Floor of a model-car servo's gear train; 20,000 a year. Datum: centre of the 40 × 20 mm footprint, lower seam z = 0, upper seam z = 1.8.
- Case below and cover above: inner walls 1.2 and 1.08 mm in from outside; a 0.6 mm seal ring in each seam.
- Output bearing 5 × 9 × 3: x = -10.3, z 4.5 to 7.5, 120 N sideways. Potentiometer face z = -4, 6 mm nose to z = 0.1, 3 mm shaft through the bearing, 1.6 mm screws at y = ±6.7.
- Motor: x = 9.7, face z = -0.9, 6 mm nose, screws at y = ±5.5, 3.8 mm pinion, shaft end z = 2.9.
- Its mating wheel: 15.4 mm, x = 0.7, z 1.45 to 2.65; bush below, 3.6 mm.
- 2 mm pin above the pinion, foot z = 5.2, inside a gear hollowed 7.2 mm to z = 5.9, 5 mm to z = 7.4.
- Screws pass: 2 mm (±17.4, ±7.4), M1.6 (-4.3, ±8.1). Cover bosses up to 3.9 mm wide reach the upper seam round all six; case ribs, 3.2 mm, reach the lower seam round the M1.6.

Bearing, pins, motor and potentiometer all have to line up, so one moulding in PA6-GF30 holds them all.

The bearing slips onto a hollow post, 4.99 mm at its seat and 5.9 mm at its foot. With 120 N acting 4.8 mm above the tray, the foot bends at 120 × 4.8 / 17.8 = 32 MPa, ribs ignored. The 1 mm of floor left over the potentiometer's nose sees 120 × 5.3 / 28.8 = 22 MPa in shear. The nylon bears both.

The second pin has to stand right above the motor's pinion, so a hood covers the pinion and carries a 4.5 mm boss that holds the pin over 2.15 mm. The hood is open toward the mating wheel. On that side it is narrower, so the opening stays inside the 6.05 mm pilot and the pilot closes all round the motor's nose. The core forms it from below.

A spigot enters the case and lips locate the cover. The lips are missing on one side, where the wheel slides in.

The part in CadQuery (millimetres):

```python
"""Gear deck. Here z runs from the servo's base: the lower seam, z = 0 in the brief, is at CASE_Z1 = 23."""

import math
import cadquery as cq

LENGTH, WIDTH, CORNER = 40, 20, 1.8
CASE_Z1 = 23
SEAM_Z = 24.8
DRAFT = 0.6
PILOT_PLAY, COVER_PLAY, LEAD_IN = 0.05, 0.02, 0.3  # a side, but PILOT_PLAY is on the diameter at the two noses; the top cover's pilot lines up the output's bearings
LIP_WALL = 0.8
SEAL_DEPTH = 0.45
SEAL_IN = 1.1
SEAL_OUT = 0.36
CASE_SCREW_X, CASE_SCREW_Y, CASE_SCREW_CLEAR = 17.4, 7.4, 2.2
TOP_SCREW_X, TOP_SCREW_Y, TOP_SCREW_CLEAR = -4.3, 8.1, 1.8
CASE_SCREWS = [(i * CASE_SCREW_X, j * CASE_SCREW_Y) for i in (-1, 1) for j in (-1, 1)]
TOP_SCREWS = [(TOP_SCREW_X, j * TOP_SCREW_Y) for j in (-1, 1)]
LOWER_MODULE, MOTOR_PINION_TEETH, LOWER_WHEEL_TEETH = 0.3, 10, 50
LOWER_WHEEL_SHIFT = -0.4  # in modules
TOP_MODULE, TOP_PINION_TEETH, OUTPUT_GEAR_TEETH = 0.5, 12, 32
OUTPUT_X = -10.3
MIDDLE_X = OUTPUT_X + TOP_MODULE * (TOP_PINION_TEETH + OUTPUT_GEAR_TEETH) / 2
MOTOR_X = MIDDLE_X + LOWER_MODULE * (MOTOR_PINION_TEETH + LOWER_WHEEL_TEETH) / 2
RUNNING_GAP = 0.3  # from the lower wheel's tips to the mouldings
REAR_PIN_Z = 28.2
BUSH_D = 3.6
BUSH_BORE = 2.01
BUSH_PRESS = 0.08
DECK_BUSH_Z = 22.9
LOWER_BEARING_Z = 27.5
POST_JOURNAL_D = 4.99
COVER_DRAFT = 2
COVER_WALL = SEAL_IN - COVER_PLAY
SCREW_BOSS_D = 3.9
DECK_Z0, DECK_Z1, DECK_LIP_Z = 22.1, 24.2, 25.8
HOOD_D, HOOD_Z, HOOD_ROOM_D, HOOD_ROOM_Z, HOOD_BOSS_D, HOOD_BOSS_Z = 6.8, 28.3, 4.3, 27.2, 4.5, 30.35
HOOD_OPEN_D = 5.6  # on the side of the lower wheel, so that the window stays inside the motor's pilot
POST_D, POST_Z = 5.8, 30.2
LOWER_SLIDE = 7
REBATE_WALL = 1.2
SCREW_RIB_D = 3.4
NOSE_D = 6
NOSE_H = 1
MOTOR_SCREW_Y = 5.5
SMALL_SCREW_CLEAR = 1.8
POT_Z = 19
POT_SCREW_Y = 6.7
POT_BOSS_D = 3.4
POT_PILOT = 1.25
POT_SHAFT_D = 3
LOWER_ROOM_D = LOWER_MODULE * (LOWER_WHEEL_TEETH + 2 + 2 * LOWER_WHEEL_SHIFT) + 2 * RUNNING_GAP


def level(z):
    return cq.Workplane("XY", origin=(0, 0, z))


def pair(x, y):
    return [(x, -y), (x, y)]


def blocks(places, length, width, z0, z1, corner=0):
    """Upright blocks from z0 to z1, their corners rounded if corner is given."""
    made = level(z0).pushPoints(places).rect(length, width).extrude(z1 - z0)
    return made.edges("|Z").fillet(corner) if corner else made


def footprint(inset, z0, z1, corner=None):
    """The case's outline, set in by inset, from z0 to z1."""
    return blocks([(0, 0)], LENGTH - 2 * inset, WIDTH - 2 * inset, z0, z1, corner or CORNER - inset)


def round_screws(inset, z0, z1):
    """The case's outline, set in by inset, its corners round the case screws."""
    return footprint(inset, z0, z1, WIDTH / 2 - CASE_SCREW_Y - inset)


def pegs(places, d, z0, z1, taper=0):
    """Round bosses or core pins, d across at z0, that narrow toward z1."""
    return level(z0).pushPoints(places).circle(d / 2).extrude(z1 - z0, taper=taper)


def hood_plan(z, d, open_d):
    """A circle round the motor's axis, d across, but open_d across in the lane along which the lower wheel slides in."""
    lane_x = MIDDLE_X + (LOWER_ROOM_D + 0.1) / 2
    y = math.sqrt((d / 2) ** 2 - (MOTOR_X - lane_x) ** 2)
    open_y = math.sqrt((open_d / 2) ** 2 - (MOTOR_X - lane_x) ** 2)
    return (
        level(z)
        .moveTo(lane_x, -y)
        .threePointArc((MOTOR_X + d / 2, 0), (lane_x, y))
        .lineTo(lane_x, open_y)
        .threePointArc((MOTOR_X - open_d / 2, 0), (lane_x, -open_y))
        .close()
    )


output, motor = [(OUTPUT_X, 0)], [(MOTOR_X, 0)]
lip = COVER_WALL + COVER_PLAY

deck = footprint(0, CASE_Z1, SEAM_Z)

# Spigot into the middle case
spigot = (
    round_screws(REBATE_WALL + PILOT_PLAY, CASE_Z1, DECK_Z0)
    .faces("<Z").edges().chamfer(LEAD_IN)
    .cut(blocks(CASE_SCREWS, SCREW_BOSS_D, SCREW_BOSS_D, CASE_Z1, DECK_Z0))
    .cut(blocks(TOP_SCREWS, SCREW_RIB_D + 2, SCREW_RIB_D + 0.2, CASE_Z1, DECK_Z0, 0.8))
)
deck = deck.union(spigot)

# Lips that set the top cover, open on one side for the lower wheel to pass
lips = (
    footprint(lip, SEAM_Z, DECK_LIP_Z)
    .faces(">Z").edges().chamfer(LEAD_IN)
    .cut(footprint(lip + LIP_WALL, SEAM_Z, DECK_LIP_Z, 1))
    .cut(blocks(CASE_SCREWS + TOP_SCREWS, SCREW_BOSS_D + 0.6, SCREW_BOSS_D + 0.6, SEAM_Z, DECK_LIP_Z))
    .cut(blocks([(MIDDLE_X, LOWER_SLIDE)], LOWER_ROOM_D, LOWER_SLIDE, SEAM_Z, DECK_LIP_Z))
)
deck = deck.union(lips)

# The tray between the lips, with a land round each screw, cut back round the lower wheel
tray = (
    footprint(lip + LIP_WALL, DECK_Z1, SEAM_Z, 1)
    .cut(blocks(CASE_SCREWS + TOP_SCREWS, SCREW_BOSS_D - 0.1, SCREW_BOSS_D - 0.3, DECK_Z1, SEAM_Z, 1.6))
    .union(pegs([(MIDDLE_X, 0)], LOWER_ROOM_D, DECK_Z1, SEAM_Z))
)
deck = deck.cut(tray)

# Seal grooves, which open into the top screws' holes
for z in (CASE_Z1, SEAM_Z - SEAL_DEPTH):
    groove = (
        round_screws(SEAL_OUT, z, z + SEAL_DEPTH)
        .cut(round_screws(SEAL_IN, z, z + SEAL_DEPTH))
        .union(
            blocks(
                pair(TOP_SCREW_X, TOP_SCREW_Y + TOP_SCREW_CLEAR / 4),
                TOP_SCREW_CLEAR + 0.2,
                TOP_SCREW_CLEAR / 2 + 0.2,
                z,
                z + SEAL_DEPTH,
            )
        )
    )
    deck = deck.cut(groove)

# Post for the lower bearing, with its ribs
journal = (
    cq.Workplane("XZ", origin=(OUTPUT_X, 0, 0))
    .polyline(
        [
            (0, LOWER_BEARING_Z),
            (POST_JOURNAL_D / 2, LOWER_BEARING_Z),
            (POST_JOURNAL_D / 2, POST_Z - LEAD_IN),
            ((POST_JOURNAL_D - 0.5) / 2, POST_Z),
            (0, POST_Z),
        ]
    )
    .close()
    .revolve(360, (0, 0), (0, 1))
)
deck = (
    deck.union(pegs(output, POST_D + 0.06, DECK_Z1, LOWER_BEARING_Z, DRAFT))
    .union(journal)
    .union(blocks(output, 1.4, WIDTH - 2 * lip - LIP_WALL, DECK_Z1, DECK_LIP_Z))
)

# Hood over the motor pinion, on which the rear pin stands
deck = (
    deck.union(hood_plan(DECK_Z1, HOOD_D, HOOD_OPEN_D).extrude(HOOD_Z - DECK_Z1, taper=3.5))
    .union(pegs(motor, HOOD_BOSS_D, HOOD_Z, HOOD_BOSS_Z, COVER_DRAFT))
    .cut(pegs(motor, BUSH_BORE, REAR_PIN_Z, HOOD_BOSS_Z))
    .cut(pegs([(MIDDLE_X, 0)], BUSH_D - BUSH_PRESS, DECK_BUSH_Z, DECK_Z1))
)

# Bosses for the potentiometer
deck = deck.union(pegs(pair(OUTPUT_X, POT_SCREW_Y), POT_BOSS_D, DECK_Z0, POT_Z, DRAFT))

# The opening in which the lower wheel slides up to the motor pinion
hood_window = hood_plan(DECK_Z0, HOOD_ROOM_D, HOOD_OPEN_D + 0.2).extrude(HOOD_ROOM_Z - DECK_Z0, taper=DRAFT)

deck = (
    deck.cut(hood_window)
    .cut(pegs(output + motor, NOSE_D + PILOT_PLAY, DECK_Z0, DECK_Z0 + NOSE_H + 0.1))
    .cut(pegs(output, POT_SHAFT_D + 0.35, DECK_Z0, POST_Z, DRAFT))
    .cut(pegs(pair(OUTPUT_X, POT_SCREW_Y), POT_PILOT, POT_Z, DECK_Z1 - 0.3))
    .cut(pegs(pair(MOTOR_X, MOTOR_SCREW_Y), SMALL_SCREW_CLEAR, DECK_Z0, DECK_Z1))
    .cut(pegs(CASE_SCREWS, CASE_SCREW_CLEAR, CASE_Z1, SEAM_Z))
    .cut(pegs(TOP_SCREWS, TOP_SCREW_CLEAR, CASE_Z1, SEAM_Z))
)

result = deck
```
